In an over-centre latch for a plastic box, a short link joins the lever to the box.

Requirements, measured from the upper pin's axis:
- Upper pin: turns in two lugs on the box, whose inner faces are 17 mm apart.
- Lower pin: parallel, 22 mm away; turns in the lever, which straddles the link.
- Both pins are 3 mm in diameter, with ridges 3.1 mm across over their middle 8 mm. They must be fast in the link.
- Pull between the pins: up to 90 N as the latch passes dead centre.
- When locked, a nose on the lever, 3 mm wide, presses on the link's side with about 47 N. It does so halfway between the pins, 2 mm from the line that joins them.
- Swings freely without lubricant; washed at up to 60 °C.
- 20,000 pieces a year.

The link must grip two ridged pins and slide between lugs without grease. Acetal does both, and as a small moulding parted across its middle it gets both holes from core pins along the pull.

- **Width:** 16.4 mm fills the 17 mm gap with 0.3 mm a side, which keeps the lever from twisting.
- **Holes:** 3.0 mm, so the 3.1 mm ridges bite and the pins' smooth ends do the turning.
- **Eyes:** 9 mm across, which leaves 3 mm of plastic round each pin.
- **Web:** 4 mm thick, so its side lies where the lever's nose needs it. The nose bends it as a beam over 22 mm: 47 x 22 / 4 = 259 N·mm, or about 6 MPa. The 90 N pull adds little over 1 MPa.

Fillets of 1.5 mm join the web to the eyes.

The model, in FreeCAD:

```python
"""Latch link. It hangs from its upper pin, which lies along z; the lower pin is at -y."""

import math

import FreeCAD as App
import Part
from FreeCAD import Vector

DRAFT = 0.6
LINK, LINK_WIDTH, LINK_WEB, EYE_R = 22, 16.4, 4, 4.5
PIVOT_D = 3
FILLET_R = 1.5


def profile(z):
    """Outline of the link at height z, drawn in by the draft."""
    inset = abs(z) * math.tan(math.radians(DRAFT))
    eye_r = EYE_R - inset
    fillet_r = FILLET_R + inset
    web_x = LINK_WEB / 2 - inset

    # the fillet centres stay in place over the whole height
    cx = LINK_WEB / 2 + FILLET_R
    cy = math.sqrt((EYE_R + FILLET_R) ** 2 - cx ** 2)
    half = math.atan2(cy, cx) / 2

    # fillet's end on the eye, and its middle
    tx = cx * eye_r / (EYE_R + FILLET_R)
    ty = cy * eye_r / (EYE_R + FILLET_R)
    mx = cx - fillet_r * math.cos(half)
    my = cy - fillet_r * math.sin(half)

    def arc(a, b, c):
        return Part.Arc(Vector(*a, z), Vector(*b, z), Vector(*c, z)).toShape()

    def line(a, b):
        return Part.LineSegment(Vector(*a, z), Vector(*b, z)).toShape()

    return Part.Wire([
        arc((tx, -ty), (0, eye_r), (-tx, -ty)),
        arc((-tx, -ty), (-mx, -my), (-web_x, -cy)),
        line((-web_x, -cy), (-web_x, -LINK + cy)),
        arc((-web_x, -LINK + cy), (-mx, -LINK + my), (-tx, -LINK + ty)),
        arc((-tx, -LINK + ty), (0, -LINK - eye_r), (tx, -LINK + ty)),
        arc((tx, -LINK + ty), (mx, -LINK + my), (web_x, -LINK + cy)),
        line((web_x, -LINK + cy), (web_x, -cy)),
        arc((web_x, -cy), (mx, -my), (tx, -ty)),
    ])


link = Part.makeLoft([profile(-LINK_WIDTH / 2), profile(0), profile(LINK_WIDTH / 2)], True, True)
for y in (0, -LINK):
    link = link.cut(Part.makeCylinder(PIVOT_D / 2, LINK_WIDTH + 2, Vector(0, y, -LINK_WIDTH / 2 - 1)))

result = link
Part.show(result)
```
